A push-pull rod curls each finger of a robot hand through a rocker. Between rod and rocker sits a small joint piece, so that the finger can also swing sideways. Datum: the rocker's pin, along x; the rod hangs in −z; mm.

- Rocker pin: 2.47 diameter, between two plates 3.1 apart. The joint piece turns on it by about 150°.
- Rod: a fork 1.6 wide in y, with a 1.5 cross pin along y at z −5. The fork's floor is 2.6 below that pin.
- The rod leans up to 26° sideways about the cross pin.
- Force: 160 N, 225 N at peak, both ways.
- 800 a year, indoors.

Two pins at right angles, 5 mm apart, must pass 225 N. I cut the side view from 3 mm stainless 304 sheet by laser and ream both holes, so the sheet's thickness becomes the width between the rocker plates, with 0.05 mm free on each side. Sheet is rolled only to about ±0.1 mm, which can use all of that up, so I measure it first and grind a thick one down to 3 mm.

The ring is 4.6 mm across with a 2.5 mm bore. It narrows to a tongue 1.4 mm thick, which has 0.2 mm of play in the fork. The tongue ends 1.5 mm below the cross pin, so its corners swing on a 2.1 mm radius and clear the floor at 2.6 mm.

In a straight pull the section beside the 1.53 mm cross hole carries 225/((3 − 1.53) × 1.4) = 109 MPa. The weakest place is the tongue's end: below the hole 0.735 mm is left, which the pin loads in shear at 225/(2 × 0.735 × 1.4) = 109 MPa. Stainless 304 yields in shear at about 120 MPa, so it holds the peak with about 10% to spare. When the rod leans 26°, bending adds at the neck; pull and bending together reach about 130 MPa there. Hollows of 1.1 mm radius ease the change from ring to tongue.

The model, in CadQuery:

```python
"""Rod coupler of a finger. The rocker's pin passes through the origin, and the tongue for the rod's fork hangs toward -z"""

import math
import cadquery as cq

ROCKERS = {"finger": ((3.3, 10), (13.8, 2.1), 5), "thumb": ((4, 9.4), (12, 4.8), 7.5)}
CROSS_BORE = 1.53
STEP_D = 2.5

TONGUE = 1.4
EYE_T = 3
NECK_R = 1.1


def hinged_eye(r, bore, tail, neck):
    """A ring on a pin along x, whose flat tail takes a cross pin along y."""
    half = EYE_T / 2
    t = TONGUE / 2
    u = t + NECK_R

    # Direction from the ring's centre to where the straight flank leaves it
    a = math.atan2(-neck, u) + math.acos((r + NECK_R) / math.hypot(u, neck))
    ring = (r * math.cos(a), r * math.sin(a))
    hollow = (u - NECK_R * math.cos(a), -neck - NECK_R * math.sin(a))
    middle = (u - NECK_R * math.cos(a / 2), -neck - NECK_R * math.sin(a / 2))

    eye = (
        cq.Workplane("YZ")
        .moveTo(-t, -tail - half)
        .lineTo(t, -tail - half)
        .lineTo(t, -neck)
        .threePointArc(middle, hollow)
        .lineTo(*ring)
        .threePointArc((0, r), (-ring[0], ring[1]))
        .lineTo(-hollow[0], hollow[1])
        .threePointArc((-middle[0], middle[1]), (-t, -neck))
        .close()
        .extrude(half, both=True)
    )
    pin = cq.Workplane("YZ").circle(bore / 2).extrude(half, both=True)
    cross_pin = cq.Workplane("XZ", origin=(0, 0, -tail)).circle(CROSS_BORE / 2).extrude(2, both=True)
    return eye.cut(pin).cut(cross_pin)


kind = "finger"

tail = ROCKERS[kind][2]

result = hinged_eye(2.3, STEP_D, tail, max(2.9, tail - 1.8))
```
